Two joints of a robot arm are driven from one side. On the other side, this hollow pivot carries a support bearing and lets the wiring through.

Measured inward from the outer face of the fixed wall:
- The wall is 7 mm thick, with a 54 mm bore and four M4 threads on a 63 mm circle.
- The bearing, 50 × 65 × 7 mm, lies from 9 to 16 mm in the moving link. Its inner ring must stay free to slide, because the drive side locates the joint.
- A wiring bundle of about 21 × 13 mm passes through and twists.
- Radial load reaches 1.5 kN in an emergency stop; the joint swings at up to 514°/s.
- The joint may warm to 60 °C.
- 2,400 are needed a year.

The sliding fit settles the material. The journal is 49.98 mm, 0.02 under the bearing's nominal bore. An aluminium journal would outgrow a steel ring by 50 × 10⁻⁵ × 40 = 0.02 mm at 60 °C and could seize it; steel C45 grows with the ring. The ring's own tolerance sets the play: a 50 mm bearing of the normal class may be bored 0.012 mm under size, and would grip a journal of 49.99 mm by 0.002 mm. The journal is therefore held to 49.970–49.985 mm, which leaves even the tightest ring 0.003 mm of play.

The piece is turned from bar. Pilot and journal are cut in one chucking, so they run true to each other. The pilot is 53.96 mm across and reaches 8.5 mm in, which leaves 0.5 mm before the bearing for the ring to float. The journal goes on to 17 mm.

A 40 mm bore gives the bundle room to twist and still leaves 5 mm of wall under the bearing. Its ends are chamfered 1.5 mm to spare the leads. Outside, a 72 mm flange, 3 mm thick, takes four screws. The surface is blackened, which hardly changes the fits.

CAD program (build123d, mm):

```python
"""Trunnion."""

import math
from typing import NamedTuple
from build123d import *

CENTRE = (0, 0)
LEAD_IN = 0.5
PILOT_PLAY = 0.04
DOWEL_GRIP = 0.02
BEARING_GRIP = 0.01
WARM_GRIP = 0.025  # of a 65 mm C3 ring in aluminium: tight up to 58 C, and pressed in wet with retaining compound, which holds it beyond
SLIDING_PLAY = 0.02  # a ring may be bored 0.012 under size; the journal is held to 49.970-49.985
PITCH = {2.5: 0.45, 3: 0.5, 4: 0.7, 5: 0.8, 6: 1, 8: 1.25}
TAP_DRILL = {2.5: 2.05, 3: 2.5, 4: 3.3, 5: 4.2, 6: 5, 8: 6.8}
CLEAR = {2.5: 2.9, 3: 3.4, 4: 4.5, 5: 5.5, 6: 6.6}
CUT = Mode.SUBTRACT


def point(side, level, a, b):
    """The point at that level along the side's axis; a and b are the other two coordinates, in order."""
    return Vector(*{"X": (level, a, b), "Y": (a, level, b), "Z": (a, b, level)}[side[-1]])


def sign(side):
    return -1 if side[0] == "-" else 1


def normal(side):
    return point(side, sign(side), 0, 0)


def polar(radius, angle, at=CENTRE):
    return at[0] + radius * math.cos(math.radians(angle)), at[1] + radius * math.sin(math.radians(angle))


def bolt_circle(d, count, first=0.0, at=CENTRE):
    return [polar(d / 2, first + 360 * k / count, at) for k in range(count)]


def frame(side, level, at=CENTRE, turn=0.0):
    """A place on that side, with z out of the face and x turned by so many degrees."""
    return Plane(point(side, level, *at), point(side, 0, *polar(1, turn)), normal(side)).location


def chamfered(profile):
    """(radius, z) points of a turned profile whose corners are (diameter, z) or (diameter, z, chamfer)."""
    spots, out = [Vector(d / 2, z) for d, z, *_ in profile], []
    for k, corner in enumerate(profile):
        near = (spots[k - 1], spots[(k + 1) % len(spots)])
        out += [spots[k] + (other - spots[k]).normalized() * corner[2] for other in near] if corner[2:] else [spots[k]]
    return [(spot.X, spot.Y) for spot in out]


def half_section(profile):
    return Face(Wire.make_polygon([(r, 0, z) for r, z in chamfered(profile)]))


def turned(profile, mode=Mode.ADD):
    return revolve(half_section(profile), Axis.Z, mode=mode)


class Holes(NamedTuple):
    """Like holes that open on one face. kind: drill, countersink, tap, ream, seat (a bored fit with a lead-in) or recess (milled)."""
    side: str
    level: float
    spots: list
    d: float
    depth: float
    kind: str = "drill"
    through: bool = False
    sink: tuple = ()  # counterbore: diameter, depth
    on: Location = Location()  # a slanted face
    tight: bool = False  # a dowel or bearing is pressed in

    def places(self, above=0.0):
        return [self.on * frame(self.side, self.level + sign(self.side) * above, spot) for spot in self.spots]

    @property
    def size(self):
        return self.d - self.tight * (DOWEL_GRIP if self.kind == "ream" else WARM_GRIP if self.d > 50 else BEARING_GRIP)

    @property
    def drill_d(self):
        return {"tap": TAP_DRILL.get(self.d), "ream": self.d - 0.2}.get(self.kind, self.d)

    @property
    def drill_depth(self):
        return self.depth + (0 if self.through else {"tap": 2 * PITCH.get(self.d, 0), "ream": 0.8}.get(self.kind, 0))

    def profile(self):
        mouth = [(self.size, 0)]
        if self.sink:
            mouth = [(self.sink[0], 0), (self.sink[0], -self.sink[1]), (self.size, -self.sink[1])]
        elif self.kind == "seat":
            mouth = [(self.size + 2 * LEAD_IN, 0), (self.size, -LEAD_IN)]
        elif self.kind == "countersink":
            mouth = [(2 * self.d, 0), (self.d, -self.d / 2)]
        run_out = [(self.drill_d, -self.depth), (self.drill_d, -self.drill_depth)] if self.drill_depth > self.depth else []
        return [(0, 0), *mouth, (self.size, -self.depth), *run_out, (0, -self.drill_depth)]

    def threads(self):
        return [thread(False, self.d, PITCH[self.d], a.position, b.position) for a, b in zip(self.places(), self.places(-self.depth))]


def thread(male, d, pitch, start, end):
    return {"male": male, "d": d, "pitch": pitch, "from": list(start), "to": list(end)}


def drill(*groups):
    for holes in groups:
        cutter = Solid.revolve(half_section(holes.profile()), 360, Axis.Z)
        add([place * cutter for place in holes.places()], mode=CUT)


MOTOR_PAD = 65
IDLE_BEARING = (50, 65, 7)


def turned_piece(profile, *holes):
    with BuildPart() as piece:
        turned(profile)
        drill(*holes)
    return piece.part


FORK = 58
CHEEK_T = MOTOR_PAD - FORK  # thickness of the fixed wall
TRUNNION_PILOT, TRUNNION_D, JOURNAL = 54, 72, IDLE_BEARING[0] - SLIDING_PLAY
TRUNNION = [(40, -3, 1.5), (TRUNNION_D, -3, LEAD_IN), (TRUNNION_D, 0), (TRUNNION_PILOT - PILOT_PLAY, 0), (TRUNNION_PILOT - PILOT_PLAY, CHEEK_T + 1.5, LEAD_IN),
            (JOURNAL, CHEEK_T + 1.5), (JOURNAL, CHEEK_T + 10, 0.8), (40, CHEEK_T + 10, 1.5)]  # the reducer locates the joint, so this bearing floats
TRUNNION_HOLES = Holes("-Z", -3, bolt_circle(63, 4, 45), CLEAR[4], 3, through=True)

result = turned_piece(TRUNNION, TRUNNION_HOLES)
```
